A cabinet drive for pump motors, made 50,000 times a year, needs a skin that keeps fingers off mains parts (IP20), lets cooling air in from below and slides from the front over a back plate 66.6 mm wide. In mm, with x from the middle, y forward from the wall and z up from the plate's foot, it meets plate barbs at y 3.7, z 25 and 95; plate dovetails at z 60 and 174.5; latches of a top cover (y 130, z 170.5) and a shield (y 130, z 44); a panel cover seated at y 141; and a terminal cover below z 61. Three mains wires rise to z 33.5 at y 118.4 from x −17.5, three motor wires at y 90.4 from x −2.5, both at 10 pitch; motor screws are turned from the front at z 20.2, and two earthing screws with 5.6 heads from the left at y 95, z 49.5 and 70.5. The floor ends at the chassis deck, whose face lies at y 75; an earth plate 39.6 wide and 1.5 thick runs down that face and past the floor. A keypad jack 16 x 16 comes through to the panel bay at x 6, z 141, and two lamps shine into it at x 0, z 84.5 and 90.5. A 35 mm DIN rail crosses behind at z 149.5, and a rating label 42 x 84 goes on the left side at y 100, z 132.5.

The skin must snap over its neighbours, insulate and not feed a fire, so I mould it in PC-ABS V0. The core draws to the rear; slides form the sides and the floor. The panel cover's lugs stand in two blind slots, about 2 mm deep, in the sill below it. These face up, so the front half of the mould needs a small slide that lifts out of them before it opens.

The side walls are 1.5 mm thick at the rear edge and, with 0.5° of draft, about 2.7 mm at the panel bay. Windows 10 mm high take the plate's barbs. Grooves for the dovetails keep the thin walls from spreading off those barbs, and sit far enough away to let the walls spring during fitting.

The floor is stepped to follow the two terminal rows. Each wire enters by a 5 mm hole in a collar, which holds a finger further from live metal. A nose stands forward over the motor terminals, with 5 mm holes for the screwdriver. Air comes in by 28 floor slots of 3.2 x 7 mm. The earthing screws have drop-shaped holes, 8.5 mm across, so their 5.6 mm heads pass freely.

CAD program (FreeCAD, mm):

```python
"""Housing. The wall is y = 0 and the front lies toward -y, so the brief's y values are negative here; x and z are the brief's."""

import math
import FreeCAD as App
import Part
from FreeCAD import Vector

WIDTH, DEPTH, HEIGHT = 70, 161, 200
HALF = WIDTH / 2
BOTTOM, TOP = 10, 179  # the housing; the back plate's flanges reach past it
STEP_Y, STEP_Z = -104, 24  # the step under the front
FACE_RADIUS = 250  # bow of the front
WALL, RIB = 2, 1.4
DRAFT, LONG_DRAFT = 1, 0.5
SHUT_OFF = 3  # lean of the edges at which the halves of a mould shut on each other
PLAY, CLEARANCE = 0.2, 0.5  # between faces that fit, and between those that only pass
LAND = 0.6
ROOT, CORNER = 0.5, 1  # radii at the foot of a rib and between two walls
REAR_WALL = 1.5  # the side walls at their rear edge; they thicken with the draft
BAY_Y = -141  # floor of the panel bay
ROOM_Y = BAY_Y + WALL
MOUTH_Y, SEAM_Z = -137, 61.3  # rear and upper edge of the terminal cover's opening
CHEEK_Z, CHEEK_BEVEL, CHEEK_RADIUS = 82, 7, 5
SILL_Z, SILL_RISE, SILL_HALF, SILL_WALL = 73.1, 1.8, 32, 3
HORN_Y, HORN_Z = -157.5, 171.6  # the side walls run on beside the top cover's front wall
WING_Y, WING_SWEEP, WAIST, CREASE_RADIUS, CREASE_SLOPE = -157, 8, 24, 125, 35
BAND_STEP_X = 30  # the band's hollow steps back behind the creases
FLOOR_Z, FLOOR_GAP = 12, 0.3  # the gap to the deck lets the rear snaps pass their barbs
LINE_ZS, LINE_END_Y, LINE_WIDTH, LINE_DEPTH = [56 + 36.5 * k for k in range(4)], -77, 1, 0.25
RAIL_NOTCH = 41
PRY_Y, PRY_SIZE, PRY_RADIUS = -18, (6, 2.5), 1.5
WINDOW_Y, WINDOW_SIZE, TOP_WINDOW_Z, SHIELD_WINDOW_Z = -130, (3, 8), 170.5, 44
REAR_WINDOW_YS, REAR_WINDOW_ZS, REAR_WINDOW_HEIGHT = (-6.5, -3.5), (25, 95), 10
DOVETAIL_ZS = (60, 174.5)
DOVETAIL_WIDTHS = (2.4, 4.4)
DOVETAIL_DEPTH = 3
LINK_Y, LINK_ZS, LINK_HOLE, LINK_TIP = -95, (49.5, 70.5), 8.5, 6.5  # earthing screws of varistors and filter
LABEL_Y, LABEL_Z, LABEL_SIZE, LABEL_CORNER, FOIL = -100, 132.5, (42, 84), 1, 0.1
VENT_PITCH, VENT_SIZE = 5, (3.2, 7)
VENT_ROWS = [(STEP_Z, -128.5, -25, 11), (STEP_Z, -108.5, -25, 3), (FLOOR_Z, -98.2, -25, 4), (FLOOR_Z, -81.7, -20, 10)]  # floor, y, first x, count
DRIVER_HOLE, WIRE_HOLE, WIRE_MOUTH, COLLAR = 5, 5, 10.2, 7.8  # at each power terminal; collars keep a finger 5.5 from live metal
NOSE_Y = -110  # the step stands forward over the motor terminals
PLATE_HALF, PLATE_Y = HALF - REAR_WALL - PLAY, -7
WEB_Y = PLATE_Y + WALL
RAIL_Z = 149.5
PANEL_ZS = (74.2, 172.7)
PANEL_WALL = 1.8
THUMB_SCOOP = (18, 0.9)
LAMP_ZS = (90.5, 84.5)
LAMP_HOLE = 3.6
LUG_X = 18
LUG_WIDTH = 6
PIVOT_Y = -153
PIVOT_Z = 72.8
BAY_KEY_X, BAY_KEY_ZS, BAY_KEY_HEIGHT = 32.7, (160, 166), 3.5  # centre the cover's top on the bay's floor
GATE_AT, GATE_POCKET = (25, 170.6), (7.5, 5, 0.6)  # the gate on its rear rim, and the pocket in the bay's floor that clears the vestige
LAMPS = [(0, z) for z in LAMP_ZS]
DETENT_HEAD = 22
DETENT_YS = (-156, -154.4)
LEDGE_Z = SEAM_Z + WALL
LEDGE_Y, DETENT_WINDOW = DETENT_YS[0] - PLAY, DETENT_HEAD + 1  # edge and width of the band's window
SHIELD_Y = -134
SINK_WIDTH = 66
ROWS = [(-114, 33.5), (-86, BOTTOM + WIRE_MOUTH)]  # mains and motor terminals: face of the board, height of the screws
ROW_XS = (-7.5, 7.5)  # middles of the blocks: the motor screws lie between and beside the mains wires
DECK_Y = PLATE_Y - SINK_WIDTH
DECK_FRONT = DECK_Y - WALL
EARTH_SHEET = 1.5
EARTH_EDGE = 6
EARTH_XS = (-13.8, 13.8)
EARTH_END_X = EARTH_XS[1] + EARTH_EDGE
POLE_PITCH = 10
POLES = [-POLE_PITCH, 0, POLE_PITCH]
BLOCK_LENGTH = 30
BLOCK_FLOOR = 1
CAGE_FLOOR = 1.7
WIRE_ROOM = 3.4
BLOCK_SEAT = BLOCK_FLOOR + CAGE_FLOOR + WIRE_ROOM
WIRE_HEIGHT = BLOCK_SEAT - WIRE_ROOM / 2
JACK = (16, 16, 13)
JACK_AT = (6, 141)
SIDES = (-1, 1)


def front(y):
    """The plane at y that looks forward; its coordinates are x and z."""
    return App.Placement(Vector(0, y, 0), App.Rotation(Vector(1, 0, 0), 90))


def side(x):
    """The plane at x that looks to the right; its coordinates are y and z."""
    return App.Placement(Vector(x, 0, 0), App.Rotation(Vector(1, 1, 1), 120))


def level(z):
    """The plane at z that looks up; its coordinates are x and y."""
    return App.Placement(Vector(0, 0, z), App.Rotation())


def roof(depth=0):
    """The plane of the roof, or one at a depth under it: it falls toward the front by the housing's draft."""
    return App.Placement(Vector(0, 0, TOP), App.Rotation(Vector(1, 0, 0), LONG_DRAFT)) * level(-depth)


def span(middle, size):
    return middle - size / 2, middle + size / 2


def lean(length, angle=LONG_DRAFT):
    return length * math.tan(math.radians(angle))


def inside(y):
    """Half the width between the housing's side walls."""
    return HALF - REAR_WALL - lean(-y)


def patch(us, vs, radius=0):
    """Corners of a rectangle between two pairs of limits."""
    return [(us[0], vs[0], radius), (us[1], vs[0], radius), (us[1], vs[1], radius), (us[0], vs[1], radius)]


def outline(corners):
    """Wire of a polygon; a corner's third number is its radius."""
    points = [Vector(u, v, 0) for u, v, *_ in corners]
    arcs = []
    for k, point in enumerate(points):
        radius = sum(corners[k][2:])
        back = (points[k - 1] - point).normalize()
        ahead = (points[(k + 1) % len(points)] - point).normalize()
        half = back.getAngle(ahead) / 2
        reach = radius / math.tan(half)
        middle = (back + ahead).normalize() * (radius / math.sin(half) - radius)
        arcs.append((point + back * reach, point + middle, point + ahead * reach))
    edges = []
    for k, arc in enumerate(arcs):
        edges.append(Part.LineSegment(arcs[k - 1][2], arc[0]).toShape())
        if sum(corners[k][2:]):
            edges.append(Part.Arc(*arc).toShape())
    return Part.Wire(edges)


def prism(plane, corners, height):
    """Solid over a polygon."""
    solid = Part.Face(outline(corners)).extrude(Vector(0, 0, height))
    solid.Placement = plane
    return solid


def arched(plane, crown, corners, height):
    """Solid over an outline: lines through the corners, and an arc from the last one through the crown to the first."""
    points = [Vector(u, v, 0) for u, v in corners]
    arc = Part.Arc(points[-1], Vector(crown[0], crown[1], 0), points[0]).toShape()
    solid = Part.Face(Part.Wire(Part.makePolygon(points).Edges + [arc])).extrude(Vector(0, 0, height))
    solid.Placement = plane
    return solid


def frustum(plane, foot, head, height):
    """Solid between two polygons whose sides are parallel."""
    foot = [Vector(u, v, 0) for u, v, *_ in foot]
    head = [Vector(u, v, height) for u, v, *_ in head]
    walls = [[foot[k - 1], foot[k], head[k], head[k - 1]] for k in range(len(foot))]
    faces = [Part.Face(Part.makePolygon(ring + ring[:1])) for ring in [foot, head] + walls]
    solid = Part.makeSolid(Part.makeShell(faces))
    solid.Placement = plane
    return solid


def drafted(plane, us, vs, amount, angle, radius=0):
    """Solid over a rectangle, with draft; at a positive angle it narrows as it goes."""
    inset = lean(abs(amount), angle)
    foot = patch(us, vs, radius)
    head = patch((us[0] + inset, us[1] - inset), (vs[0] + inset, vs[1] - inset), radius - inset)
    if not radius:
        return frustum(plane, foot, head, amount)
    solid = Part.makeLoft([outline(foot), outline(head).translated(Vector(0, 0, amount))], True, True)
    solid.Placement = plane
    return solid


def scoop(z, size):
    """What a finger scoop takes off a lower edge of the front, at 45 degrees."""
    width, depth = size
    radius = width**2 / (8 * depth) + depth / 2
    axis = Vector(0, 1, -1).normalize()
    centre = Vector(0, -DEPTH, z) + Vector(0, -1, -1).normalize() * (radius - depth)
    return Part.makeCylinder(radius, 2 * WALL, centre - axis * WALL, axis)


def bow(inset=0):
    """All that lies behind the bowed front."""
    return Part.makeCylinder(FACE_RADIUS, HEIGHT, Vector(0, FACE_RADIUS - DEPTH + inset, 0))


def wings():
    """What the two curved creases take off the lower front."""
    depth = DEPTH + WING_Y + 1
    cones = []
    for hand in SIDES:
        cone = Part.makeCone(CREASE_RADIUS, CREASE_RADIUS + lean(depth, CREASE_SLOPE), depth)
        turn = App.Rotation(Vector(1, 0, 0), 90) * App.Rotation(Vector(0, 1, 0), hand * WING_SWEEP)
        middle = App.Placement(Vector(hand * (WAIST + CREASE_RADIUS - HALF), 0, 0), App.Rotation())
        cone.Placement = App.Placement(Vector(hand * HALF, WING_Y, STEP_Z), turn) * middle
        cones.append(cone)
    return cones


def sill(y, crown, half, length):
    """Cone above the sill's arc, from y to the front; it widens by the housing's draft."""
    radius = half**2 / (2 * SILL_RISE) + SILL_RISE / 2
    return Part.makeCone(radius, radius + lean(length), length, Vector(0, y, crown + radius), Vector(0, -1, 0))


def bay_room():
    """The lower end of the panel bay, between the cheeks."""
    length = DEPTH + BAY_Y + 1
    slope = (HALF - 1 - SILL_HALF) / (CHEEK_Z + 1 - SILL_Z - SILL_RISE)
    ends = []
    for growth in (0, lean(length)):
        low, high = SILL_Z - WALL, CHEEK_Z + 1 + growth
        u, v = [SILL_HALF + slope * (z - SILL_Z - SILL_RISE) + growth * math.hypot(1, slope) for z in (low, high)]
        ends.append([(-u, low), (u, low), (v, high), (-v, high)])
    room = frustum(front(BAY_Y), ends[0], ends[1], length).common(sill(BAY_Y, SILL_Z, SILL_HALF, length))
    # behind the panel cover
    return room.makeFillet(CORNER, [e for e in room.Edges if e.BoundBox.YMin > BAY_Y - PLAY and e.CenterOfMass.z < CHEEK_Z])


def band_room():
    """The hollow of the band under the panel bay."""
    half, top = inside(ROOM_Y) - PLAY, SILL_Z - SILL_WALL
    y, length = ROOM_Y + CORNER, DEPTH + ROOM_Y + CORNER
    room = drafted(front(y), (-half, half), (LEDGE_Z, top + 2 * SILL_RISE), length, LONG_DRAFT)
    room = room.cut(sill(y, top, half, length))
    room = room.common(bow(WALL))
    for hand in SIDES:
        room = room.cut(drafted(front(WING_Y + WALL), sorted((hand * BAND_STEP_X, hand * WIDTH)), (0, HEIGHT), 3 * WALL, -CREASE_SLOPE))
    return room.makeFillet(ROOT, [e for e in room.Edges if e.CenterOfMass.y < BAY_Y])


def floor_inside(step_y=STEP_Y):
    """Corners (y, z) of the stepped floor's inner face, from front to rear."""
    wall_y, rear_y = step_y + WALL, DECK_FRONT - FLOOR_GAP
    return [(y, floor + WALL - lean(y - start)) for floor, start, ys in ((STEP_Z, SHIELD_Y, (SHIELD_Y, wall_y)), (FLOOR_Z, STEP_Y + WALL, (wall_y, rear_y))) for y in ys]


def nose_xs(wall):
    """Limits across the room of the motor terminals, grown by a wall."""
    return span(ROW_XS[1], BLOCK_LENGTH + 2 * (CLEARANCE + wall))


def poles(row):
    """Places (x, z) of the screws of the mains (0) or motor (1) terminals."""
    return [(ROW_XS[row] + x, ROWS[row][1]) for x in POLES]


bay_half, bay_depth, band_z = inside(ROOM_Y), DEPTH + BAY_Y, SEAM_Z + lean(DEPTH + MOUTH_Y)

# Side walls, bay floor and band
housing = prism(side(-HALF), [
    (0, BOTTOM), (STEP_Y, BOTTOM), (STEP_Y, STEP_Z), (MOUTH_Y, STEP_Z), (MOUTH_Y, SEAM_Z), (-DEPTH, band_z), (-DEPTH, CHEEK_Z - CHEEK_BEVEL),
    (CHEEK_BEVEL - DEPTH, CHEEK_Z - PLAY, CHEEK_RADIUS), (BAY_Y, CHEEK_Z, CORNER), (BAY_Y, HORN_Z - PLAY, CORNER),
    (HORN_Y, HORN_Z), (HORN_Y, TOP - lean(-HORN_Y)), (0, TOP)], 2 * HALF)
housing = housing.cut(prism(level(0), [(-inside(0), 0), (-bay_half, ROOM_Y, CORNER), (bay_half, ROOM_Y, CORNER), (inside(0), 0)], HEIGHT))
housing = housing.cut(bay_room())
housing = housing.cut(drafted(front(BAY_Y), (-bay_half, bay_half), (HORN_Z - WALL, HEIGHT), bay_depth, -LONG_DRAFT))
housing = housing.cut(prism(roof(WALL), patch((-bay_half, bay_half), span(BAY_Y, 3 * WALL)), 2 * WALL))
housing = housing.common(bow())
for wing in wings():
    housing = housing.cut(wing)
housing = housing.cut(band_room())
housing = housing.cut(scoop(band_z, THUMB_SCOOP))

# Seats of the panel's lugs and of the terminal cover's detent
radius, seat_top = PANEL_WALL / 2 + PLAY, 2 * PANEL_ZS[0] - PIVOT_Z
seat = [(PIVOT_Y - radius, PIVOT_Z), (PIVOT_Y - radius, seat_top), (PIVOT_Y + radius, seat_top), (PIVOT_Y + radius, PIVOT_Z)]
for hand in SIDES:
    housing = housing.cut(arched(side(hand * LUG_X - LUG_WIDTH / 2 - PLAY), (PIVOT_Y, PIVOT_Z - radius), seat, LUG_WIDTH + 2 * PLAY))
housing = housing.cut(drafted(front(LEDGE_Y), span(0, DETENT_WINDOW), span(LEDGE_Z, 3 * WALL), LEDGE_Y - ROOM_Y, -SHUT_OFF))

# Openings of the keypad jack and the lamps
housing = housing.cut(drafted(front(ROOM_Y), span(JACK_AT[0], JACK[0] + 1), span(JACK_AT[1], JACK[1] + 1), WALL, DRAFT))
housing = housing.cut([Part.makeCylinder(LAMP_HOLE / 2, WALL, Vector(x, ROOM_Y, z), Vector(0, -1, 0)) for x, z in LAMPS])

# Pocket behind the panel cover's gate, and keys that centre that cover
housing = housing.cut(drafted(front(BAY_Y), *map(span, GATE_AT, GATE_POCKET), -GATE_POCKET[2], 45, CORNER))
for hand in SIDES:
    key = [(BAY_KEY_X, BAY_Y), (BAY_KEY_X - PLAY / 4, BAY_Y - WALL), (BAY_KEY_X - LAND, BAY_Y - BAY_KEY_HEIGHT), (BAY_KEY_X - RIB, BAY_Y - BAY_KEY_HEIGHT),
           (BAY_KEY_X - RIB - PLAY, BAY_Y)]
    bar = prism(level(0), [(hand * x, y) for x, y in key], HEIGHT)
    housing = housing.fuse(bar.common(drafted(front(BAY_Y), span(0, WIDTH), BAY_KEY_ZS, BAY_KEY_HEIGHT, DRAFT)))

# Stepped floor with the motor terminals' nose, wire entries, screwdriver holes and vents
steps = floor_inside()
housing = housing.fuse(prism(side(-inside(0)), [(DECK_FRONT - FLOOR_GAP, FLOOR_Z), (STEP_Y + PLAY, FLOOR_Z), (STEP_Y, STEP_Z), (SHIELD_Y, STEP_Z)] + steps, 2 * inside(0)))
housing = housing.fuse(drafted(level(STEP_Z), nose_xs(WALL), (NOSE_Y, STEP_Y + WALL / 2), FLOOR_Z - STEP_Z, LONG_DRAFT))
_, _, corner, rear = floor_inside(NOSE_Y)
nose_room = prism(side(-HALF), [corner, rear, (rear[0], SEAM_Z), (corner[0], SEAM_Z)], 2 * HALF)
nose_room = nose_room.common(drafted(front(corner[0]), nose_xs(0), (0, SEAM_Z), NOSE_Y - STEP_Y - 1, -DRAFT))
housing = housing.cut(nose_room).removeSplitter()

# One point on each inner corner of the floor: along the side walls, at the foot of the step, and in the nose
points = []
for (y0, z0), (y1, z1) in zip(steps, steps[1:]):
    y = (y0 + y1) / 2
    points += [Vector(hand * inside(y), y, (z0 + z1) / 2) for hand in SIDES]
points += [Vector(x, steps[2][0], steps[2][1]) for x in nose_xs(WALL)]
points.append(Vector(ROW_XS[1], corner[0], corner[1]))
for hand, x in zip(SIDES, nose_xs(0)):
    points.append(Vector(x, corner[0], (FLOOR_Z + STEP_Z) / 2))
    y = (corner[0] + steps[2][0]) / 2
    points.append(Vector(x + hand * lean(y - corner[0], DRAFT), y, (corner[1] + steps[2][1]) / 2))
marks = [Part.Vertex(point) for point in points]
housing = housing.makeFillet(CORNER, [e for e in housing.Edges if any(e.distToShape(mark)[0] < 0.01 for mark in marks)])

for row, ((y, z), floor) in enumerate(zip(ROWS, (STEP_Z, FLOOR_Z))):
    entries, mouth_z = [(x, y - WIRE_HEIGHT) for x, _ in poles(row)], z - WIRE_MOUTH
    drop, rise = floor - mouth_z, floor + WALL - mouth_z
    housing = housing.fuse([Part.makeCone(COLLAR / 2, COLLAR / 2 - lean(drop, DRAFT), drop, Vector(u, v, floor), Vector(0, 0, -1)) for u, v in entries])
    housing = housing.cut([Part.makeCone(WIRE_HOLE / 2, WIRE_HOLE / 2 - lean(rise), rise, Vector(u, v, mouth_z)) for u, v in entries])
housing = housing.cut([Part.makeCylinder(DRIVER_HOLE / 2, WALL, Vector(x, NOSE_Y + WALL, z), Vector(0, -1, 0)) for x, z in poles(1)])
for floor, y, x, count in VENT_ROWS:
    housing = housing.cut([drafted(level(floor), span(x + k * VENT_PITCH, VENT_SIZE[0]), span(y, VENT_SIZE[1]), WALL, DRAFT, CORNER) for k in range(count)])
housing = housing.cut(prism(level(FLOOR_Z), patch(span(0, 2 * (EARTH_END_X + 1)), (DECK_FRONT - EARTH_SHEET - FLOOR_GAP, DECK_FRONT)), WALL))

# Rail notch, pry notch, snap windows and lines of both sides
neck, head = [width / 2 + PLAY for width in DOVETAIL_WIDTHS]
flank = [(PLATE_HALF - CORNER, neck), (inside(0) + ROOT, neck), (HALF, head)]
for hand in SIDES:
    for z in DOVETAIL_ZS:
        dovetail = [(hand * x, z - half) for x, half in flank] + [(hand * x, z + half) for x, half in flank[::-1]]
        housing = housing.cut(prism(front(0), dovetail, DOVETAIL_DEPTH + FLOOR_GAP))
housing = housing.cut(prism(side(-HALF), patch((WEB_Y, 0), span(RAIL_Z, RAIL_NOTCH)), 2 * HALF))
housing = housing.cut(prism(side(-HALF), patch(span(PRY_Y, PRY_SIZE[0]), span(TOP, 2 * PRY_SIZE[1]), PRY_RADIUS), 2 * HALF))
for z in (TOP_WINDOW_Z, SHIELD_WINDOW_Z):
    housing = housing.cut(prism(side(-HALF), patch(span(WINDOW_Y, WINDOW_SIZE[0]), span(z, WINDOW_SIZE[1])), 2 * HALF))
for z in REAR_WINDOW_ZS:
    housing = housing.cut(prism(side(-HALF), patch(REAR_WINDOW_YS, span(z, REAR_WINDOW_HEIGHT), ROOT), 2 * HALF))
for hand in SIDES:
    for z in LINE_ZS:
        line = [(hand * HALF, z - LINE_WIDTH / 2), (hand * (HALF - LINE_DEPTH), z), (hand * HALF, z + LINE_WIDTH / 2)]
        housing = housing.cut(prism(front(PLATE_Y), line, PLATE_Y - LINE_END_Y))

# Label field and the drop-shaped holes of the earthing screws
housing = housing.cut(prism(side(-HALF), patch(span(LABEL_Y, LABEL_SIZE[0] + 1), span(LABEL_Z, LABEL_SIZE[1] + 1), LABEL_CORNER + ROOT), 2 * FOIL))
radius = LINK_HOLE / 2
rise = radius**2 / LINK_TIP
reach = math.sqrt(radius**2 - rise**2)
for z in LINK_ZS:
    tip = [(LINK_Y - reach, z + rise), (LINK_Y, z + LINK_TIP), (LINK_Y + reach, z + rise)]
    housing = housing.cut(arched(side(-HALF), (LINK_Y, z - radius), tip, 2 * WALL))

result = housing
Part.show(result)
```
